Wanted: the front half of a toy robot's helmet, with face opening and jaw. Zero is the middle of the ear axis, on the plane where the back half joins.

- Ears: a 6 mm stem enters from each side, with a neck 4 mm across from 22.4 to 24.2 mm out. The halves must trap it and stop it turning by its key, 4 mm wide, 8.5 to 10.3 below the axis.
- Visor: swings about the ears. Its inside clears a 42 mm radius in the middle.
- Torso: closes round the neck with a 16.1 mm square window in its top wall, whose underside lies 39.5 mm down. The head must neither turn nor pull out.
- Lamp board: front face 15 mm ahead, with 2.2 mm screws 9.5 up and 18.5 down. It lights a tinted lens behind the face. Its two wires come up through the neck.
- Mouthpiece: 11 × 14.4 mm, 31 mm ahead, on 3 mm pegs 25.5 and 30.5 down.
- Back half: passes 2.6 mm screws 23 up, and 12 to each side at 26 down. Round each screw its joint face has a recess 4.6 mm across and 1.3 deep.

Children will lift the 1.3 kg toy by its head. Indoors, 100,000 a year.

All that this half carries faces forwards or backwards, or lies on the joint plane, so one straight pull forms it, in ABS with 2 mm walls. The jaw is hollowed from inside to keep its walls thin.

Lifting by the head puts 1.3 × 9.81 = 13 N on the neck. The neck is a hollow square, 16 mm wide. Below it a flange 2 mm thick and 22 wide reaches 3 mm past on each side, and the torso cannot let it through.

At each ear a 1.6 mm web with a half-round notch closes on the stem's 4 mm neck, and a slot takes the key. The caps then need no screws.

The face opening has a rim 1.3 to 1.6 mm wide, raised 0.6. Two bosses run back to the lamp board and end 15 mm ahead of the joint. The mouthpiece sinks 0.5 mm into the jaw and is glued by its pegs.

This half takes the threads, so the screw heads are at the back of the head.

The model, in CadQuery:

```python
"""Helmet front. x to the robot's left, y up from the floor, z forward from the joint plane; the ear axis lies at y = 306."""

import math
import cadquery as cq

WALL, DRAFT, PIN_DRAFT = 2, 1, 0.6
FAR = 45  # further from a parting than any skin
SPIGOT = 1.2  # a screw boss enters its mate by this much
GLUE_GAP = 0.06
BIG_PILOT, BIG_BOSS, BIG_SPIGOT = 2.05, 5.8, 4.4
SMALL_PILOT, SMALL_BOSS = 1.75, 5
BOARD = 1.6
EAR_Z = 306
PEG = 3
NECK, NECK_FLANGE = 8, (11, 264.3, 266.3)
LAMP_BOARD = (0, 301.5)
LAMP_Z = 13.4
LAMP_SCREWS = [(0, -14), (0, 14)]
TRUNNION = 6
HELMET = ((269.3, 9, 23, 12, 2.6), (274, 14.5, 26.5, 16, 2.5), (283, 22.3, 27.5, 21.5, 2.4), (295, 26.2, 27.5, 27, 2.4), (311, 26.4, 28.5, 29, 2.4), (324, 23.3, 25.5, 26, 2.3), (333, 17.5, 18.5, 19, 2.2), (337.3, 10, 11, 11, 2.1), (338.6, 4.5, 5, 5, 2))
HELMET_FRONT = tuple((y, -half, half, high, n, n) for y, half, high, _, n in HELMET)
HELMET_SCREWS = [(0, 329), (12, 280), (-12, 280)]
FACE_WINDOW = [(0, 293.6), (5.5, 293.6, 2), (9.9, 290.4, 1), (16, 291.2, 1), (18, 301), (18.5, 312, 1), (12.9, 314, 1), (6.9, 310.7, 3), (0, 310.6)]
MUZZLE = ((1, [(0, 269.6), (8.6, 269.7), (16.6, 277), (15.4, 288.2), (8.2, 295.4), (0, 295.5)]), (17, [(0, 269.9), (8.4, 270), (16.2, 277.2), (15, 288), (8, 295), (0, 295.1)]),
          (29, [(0, 270.2), (7.5, 270.3), (10, 273.2), (9.8, 285), (6, 293.3), (0, 293.4)]), (31.5, [(0, 271), (6.6, 271.1), (8, 273.4), (7.8, 284.6), (4.6, 290), (0, 290.1)]))
MUZZLE_ROOM = ((15, [(0, 271.9), (6.8, 272), (12, 278), (10.5, 287), (5, 290), (0, 290.1)]), (28.8, [(0, 272.5), (5.8, 272.6), (7.6, 274.2), (7.4, 284.5), (4, 289), (0, 289.1)]))
MOUTHPIECE = [(-5.5, 273, 0.8), (5.5, 273, 0.8), (5.5, 287.4, 4.6), (-5.5, 287.4, 4.6)]
MOUTH_PEGS = [(0, 275.5), (0, 280.5)]
CREST, VENTS, VENT = [(0, 325), (8, 325.5, 3), (10.3, 331, 4), (8, 345), (0, 345.2)], [(13.3, 323.5), (12.8, 319)], (9, 2.6)
EAR_D = 21.5
EAR_PAD = 26.7
EAR_GROOVE = 4, 22.4, 24.2  # across, from and to: the helmet's halves close round this neck of the cap's stem
EAR_KEY = (2, 8.5, 10.3)


def sin(degrees):
    return math.sin(math.radians(degrees))


def cos(degrees):
    return math.cos(math.radians(degrees))


def tan(degrees):
    return math.tan(math.radians(degrees))


def both_sides(points):
    """A symmetric outline from its right-hand half."""
    return [*points, *((-p[0], *p[1:]) for p in reversed(points) if p[0])]


def oblong(x0, x1, y0, y1, radius=0):
    return [(x0, y0, radius), (x1, y0, radius), (x1, y1, radius), (x0, y1, radius)]


def outline(points, z=0, inset=0):
    """A closed wire through corners (x, y) or (x, y, radius), moved inward by inset."""
    turn = math.copysign(1, sum(a[0] * b[1] - a[1] * b[0] for a, b in zip(points, [*points[1:], points[0]])))
    corners = []
    for k, p in enumerate(points):
        here, last, after = (cq.Vector(q[0], q[1], z) for q in (p, points[k - 1], points[(k + 1) % len(points)]))
        come, go = (here - last).normalized(), (after - here).normalized()
        here = here + cq.Vector(-come.y - go.y, come.x + go.x, 0) * (turn * inset / (1 + come.dot(go)))
        if len(p) < 3 or not p[2]:
            corners.append([here])
            continue
        bend = math.acos(come.dot(go))
        radius = max(p[2] - inset * math.copysign(1, turn * come.cross(go).z), 0.15)
        leg = radius * math.tan(bend / 2)
        corners.append([here - come * leg, here + (go - come).normalized() * (radius / math.cos(bend / 2) - radius), here + go * leg])
    edges = []
    for corner, after in zip(corners, [*corners[1:], corners[0]]):
        if len(corner) > 1:
            edges.append(cq.Edge.makeThreePointArc(*corner))
        edges.append(cq.Edge.makeLine(corner[-1], after[0]))
    return cq.Wire.assembleEdges(edges)


def block(points, z0, z1, draft=DRAFT, inset=0):
    """The outline at z0, narrowing by draft on its way to z1."""
    return cq.Solid.makeLoft([outline(points, z0, inset), outline(points, z1, inset + abs(z1 - z0) * tan(draft))], True)


def post(at, d, z0, z1, draft=-PIN_DRAFT):
    """A round post or core pin: d across at z0, thickening towards z1 unless the draft says otherwise."""
    if draft:
        pin = cq.Solid.makeCone(d / 2, d / 2 - (z1 - z0) * tan(draft), z1 - z0)
    else:
        pin = cq.Solid.makeCylinder(d / 2, z1 - z0)
    return pin.moved(cq.Location((at[0], at[1], z0), (0, 0, 1), 20))


def lying(profile, side):
    """Half a solid of revolution, from corners (radius, distance), whose axis runs from the middle to one ear."""
    plane = cq.Plane(origin=(0, EAR_Z, 0), xDir=(side, 0, 0), normal=(0, 0, 1))
    return cq.Workplane(plane).polyline([(s, r) for r, s in profile]).close().revolve(180, (0, 0, 0), (1, 0, 0)).val()


def rod(d, s0, s1):
    """The profile of a plain cylinder."""
    return [(0, s0), (d / 2, s0), (d / 2, s1), (0, s1)]


def faceted(levels):
    """A symmetric body through half outlines at several heights."""
    return cq.Solid.makeLoft([outline(both_sides(points), z) for z, points in levels], True)


def running(lengths):
    """The running total of some lengths, from 0."""
    totals = [0]
    for length in lengths:
        totals.append(totals[-1] + length)
    return totals


def traced(rows, count=240):
    """The rows on smooth curves that never overshoot them, in small steps."""
    steps = [math.hypot(b[0] - a[0], max(abs(b[i] - a[i]) for i in (1, 2))) for a, b in zip(rows, rows[1:])]
    rates = [[(v - u) / h for u, v in zip(a, b)] for a, b, h in zip(rows, rows[1:], steps)]
    slopes = [rates[0], *([2 * p * q / (p + q) if p * q > 0 else 0 for p, q in zip(a, b)] for a, b in zip(rates, rates[1:])), rates[-1]]
    out, k, passed = [], 0, 0
    for i in range(count + 1):
        while k < len(steps) - 1 and i * sum(steps) / count > passed + steps[k]:
            k, passed = k + 1, passed + steps[k]
        h = steps[k]
        t = (i * sum(steps) / count - passed) / h
        out.append([(1 + 2 * t) * (1 - t) ** 2 * a + t * (1 - t) ** 2 * h * p + t * t * (3 - 2 * t) * b + t * t * (t - 1) * h * q for a, b, p, q in zip(rows[k], rows[k + 1], slopes[k], slopes[k + 1])])
    return out


def between(table, column, value):
    k = min(max(sum(row[column] <= value for row in table), 1), len(table) - 1)
    a, b = table[k - 1], table[k]
    t = min(max((value - a[column]) / (b[column] - a[column]), 0), 1)
    return [u + (v - u) * t for u, v in zip(a, b)]


def moved_in(table, wall):
    """The traced rows of the surface that lies one wall further in (or out, if it is negative)."""
    first, last, way, out = table[0][0] + wall, table[-1][0] - wall, math.copysign(1, wall), []
    for k in range(121):
        y = first + (last - first) * (1 - cos(1.5 * k)) / 2
        ball = [(between(table, 0, y + wall * sin(a)), abs(wall) * cos(a)) for a in range(-90, 91, 10) if table[0][0] - 0.01 < y + wall * sin(a) < table[-1][0] + 0.01]
        x0, x1, high = (s * way * min(s * way * row[i] - reach for row, reach in ball) for i, s in ((1, -1), (2, 1), (3, 1)))
        out.append([y, x0, x1, high, *between(table, 0, y)[4:]])
    return out


def arch(y, x0, x1, high, n0, n1, sunk, lean, tilt):
    """Half a section at y, from x0 to x1 on the parting. n0, n1: how full its two shoulders are (2 an ellipse, 5 nearly square)."""
    half, fine = (x1 - x0) / 2, []
    lean = min(lean * high, 0.5 * half)
    for k in range(181):
        power = 2 / (n1 if k < 90 else n0)
        rise = sin(k) ** power if 0 < k < 180 else 0
        fine.append(((x0 + x1) / 2 + (half - lean * rise) * math.copysign(abs(cos(k)) ** power, cos(k)), (high + sunk) * rise - sunk))
    runs = running(math.dist(a, b) for a, b in zip(fine, fine[1:]))
    fine = [(*p, run) for p, run in zip(fine, runs)]
    step = fine[-1][2] / 12
    points = [cq.Vector(x, y + tilt * z, z) for x, z, _ in (between(fine, 2, k * step) for k in range(13))]
    ways = [cq.Vector(-lean, way * tilt * high, way * high).normalized() * step for way in (1, -1)]
    curve = cq.Edge.makeSpline(points, tangents=ways, parameters=list(range(13)), scale=False)
    return cq.Wire.assembleEdges([curve, cq.Edge.makeLine(points[-1], points[0])])


def shell(rows, wall=0, count=22):
    """A smooth half body in front of z = 0 through rows (y, x0, x1, height, n0, n1), drafted all round.
    With wall: the room inside it, which reaches 0.5 past the parting, or a skin outside it."""
    table = moved_in(traced(rows), wall) if wall else traced(rows)
    runs = running(math.hypot(b[0] - a[0], max(abs(b[i] - a[i]) for i in (1, 2, 3))) for a, b in zip(table, table[1:]))
    table = [(*row, run) for row, run in zip(table, runs)]
    picked = [between(table, 6, k * table[-1][6] / (count - 1)) for k in range(count)]
    wires = []
    for k, row in enumerate(picked):
        a, b = picked[max(k - 1, 0)], picked[min(k + 1, count - 1)]
        steep = min(math.hypot(1, max(abs(b[1] - a[1]), abs(b[2] - a[2])) / (b[0] - a[0])), 3)
        tilt = tan(DRAFT) * (1 - 2 * (row[0] - table[0][0]) / (table[-1][0] - table[0][0]))
        wires.append(arch(*row[:6], 0.5 if wall > 0 else 0, tan(2 * DRAFT) * steep, tilt))
    return cq.Solid.makeLoft(wires)


def height(rows, at):
    """How far the skin stands off the parting at its lowest, within 2 of a place."""
    table, heights = traced(rows), []
    for dx, dy in ((2, 0), (-2, 0), (0, 2), (0, -2)):
        _, x0, x1, high, n0, n1 = between(table, 0, at[1] + dy)
        off = (at[0] + dx - (x0 + x1) / 2) / ((x1 - x0) / 2 - tan(2 * DRAFT) * high)
        heights.append(high * max(1 - abs(off) ** (n1 if off > 0 else n0), 0) ** (1 / (n1 if off > 0 else n0)))
    return round(min(heights), 1)


def pilot(at, mouth, end, d):
    """The cored hole that a screw cuts its thread in."""
    return post(at, d + 0.07, mouth - 0.5, end, PIN_DRAFT)


def vents(grow):
    return [
        block(oblong(-VENT[0] / 2, VENT[0] / 2, -VENT[1] / 2, VENT[1] / 2, 1.2), 10, FAR, math.copysign(DRAFT, grow), -grow).moved(cq.Location((s * x, y, 0), (0, 0, 1), -s * 10))
        for x, y in VENTS
        for s in (1, -1)
    ]


def together(shapes):
    """Several solids on one workplane, to be added or cut in one go."""
    return cq.Workplane("XY").newObject(shapes)


flange, low, high = NECK_FLANGE
neck, neck_in, neck_out = EAR_GROOVE
lamp_screws = [(LAMP_BOARD[0] + x, LAMP_BOARD[1] + y) for x, y in LAMP_SCREWS]

# The outside
crest = shell(HELMET_FRONT, -1.3).intersect(block(both_sides(CREST), -1, FAR))
ears = [lying(rod(EAR_D, 22, EAR_PAD + 1), s).intersect(block(oblong(s * 23, s * EAR_PAD, 290, 320), 0, 13, PIN_DRAFT)) for s in (1, -1)]
raised = shell(HELMET_FRONT, -0.6)
vent_floor = shell(HELMET_FRONT, 0.7)
helmet = (
    cq.Workplane(obj=shell(HELMET_FRONT))
    .union(together([crest, *ears]))
    .union(together([block(oblong(-NECK, NECK, high - 1, 273), 0, NECK - 0.1), block(oblong(-flange, flange, low, high), 0, flange, 0.5)]))
    .union(together([faceted(MUZZLE), raised.intersect(block(both_sides(FACE_WINDOW), 10, FAR, inset=-2)), *(raised.intersect(rim) for rim in vents(0.9))]))
    .cut(together([vent.cut(vent_floor) for vent in vents(-0.4)]))
)

# The room inside, less the bosses and ribs that stand in it
room = (
    cq.Workplane(obj=shell(HELMET_FRONT, WALL))
    .union(block(oblong(2 - NECK, NECK - 2, low - 1, 275), -1, NECK - 2))
    .union(faceted(MUZZLE_ROOM))
    .cut(together([post(at, BIG_BOSS, 0, FAR) for at in HELMET_SCREWS]))
    .cut(together([block(oblong(s * (neck_in + 0.1), s * 28, EAR_Z - 5, EAR_Z + 5), -1, FAR, -PIN_DRAFT) for s in (1, -1)]))
    .cut(together([post(at, SMALL_BOSS, LAMP_Z + BOARD, FAR) for at in lamp_screws]))
)
helmet = helmet.cut(room)

# The ends of the bosses, which reach past the parting and locate the other half
helmet = helmet.union(together([post(at, BIG_SPIGOT, -SPIGOT, 0.5, 0) for at in HELMET_SCREWS]))
helmet = helmet.cut(together([pilot(at, -SPIGOT, min(height(HELMET_FRONT, at) - WALL, 18), BIG_PILOT) for at in HELMET_SCREWS]))

# Seats for the ear caps and their keys
ear_seat = [(0, 18), (neck / 2 + 0.1, 18), (neck / 2 + 0.1, neck_out - 0.1), (TRUNNION / 2 + 0.05, neck_out - 0.1), (TRUNNION / 2 + 0.05, 30), (0, 30)]
key_low, key_high = EAR_Z - EAR_D / 2 - 0.2, EAR_Z - EAR_KEY[1] + 0.2
keys = (
    cq.Workplane("XY", origin=(0, 0, -1))
    .pushPoints([(s * 25.5, (key_low + key_high) / 2) for s in (1, -1)])
    .rect(5, key_high - key_low)
    .extrude(1 + EAR_KEY[0] + 0.1)
)
helmet = helmet.cut(together([lying(ear_seat, s) for s in (1, -1)])).cut(keys)

# The face window, the mouthpiece's seat and pegs, and the lamp board's screws
helmet = helmet.cut(together([block(both_sides(FACE_WINDOW), 10, FAR, -DRAFT), block(MOUTHPIECE, MUZZLE[-1][0] - 0.5, FAR, -DRAFT, -0.15)]))
helmet = helmet.cut(together([post(at, PEG + GLUE_GAP, 28, FAR, 0) for at in MOUTH_PEGS] + [pilot(at, LAMP_Z + BOARD, LAMP_Z + BOARD + 6, SMALL_PILOT) for at in lamp_screws]))

result = helmet
```
